Two arm castings of a robot each have a round access hole, 108 mm across, through which fitters reach couplings and cable clamps. We need something to close it. Round each hole is a milled flat, 140 mm across, with four M5 threads on a 123 mm circle, 11 deep. Behind one hole are turning shafts, behind the other cables, so nothing should project far inward. Outside there is free room. The only loads are knocks and a washing hose, and no pressure has to be held. It is taken off at most services and must survive that. The same piece should fit both castings: 800 a year.

A flat disc is enough, as there is a milled face to sit on and no pressure to hold. It is laser cut from 3 mm DC01 sheet, with its screw holes in the same cut, and needs no bending or tool.

The disc is 136 mm across. It overlaps the hole by 14 mm all round and stays 2 mm inside the edge of the milled flat. Four 5.5 mm holes lie on the 123 mm circle, with 3.75 mm of metal left outside them.

Being flat and evenly drilled, it fits either way round and in four positions, so a fitter can't get it wrong. Powder coating protects it against washing.

The model, in build123d:

```python
"""Hand hole cover."""

import math
from build123d import *

def polar(radius, angle):
    return radius * math.cos(math.radians(angle)), radius * math.sin(math.radians(angle))


def ring(circle, count, start=0.0):
    """Places on a bolt circle."""
    return [polar(circle / 2, start + 360 * k / count) for k in range(count)]


CLEAR = {3: 3.4, 4: 4.5, 5: 5.5, 6: 6.6, 8: 9, 10: 11, 12: 13.5, 16: 17.5, 20: 22}
HAND_COVER = (136, 3)
HAND_SCREWS = ring(123, 4, 45)

with BuildPart() as part:
    with BuildSketch():
        Circle(HAND_COVER[0] / 2)
        with Locations(*HAND_SCREWS):
            Circle(CLEAR[5] / 2, mode=Mode.SUBTRACT)
    extrude(amount=HAND_COVER[1])

result = part.part
```
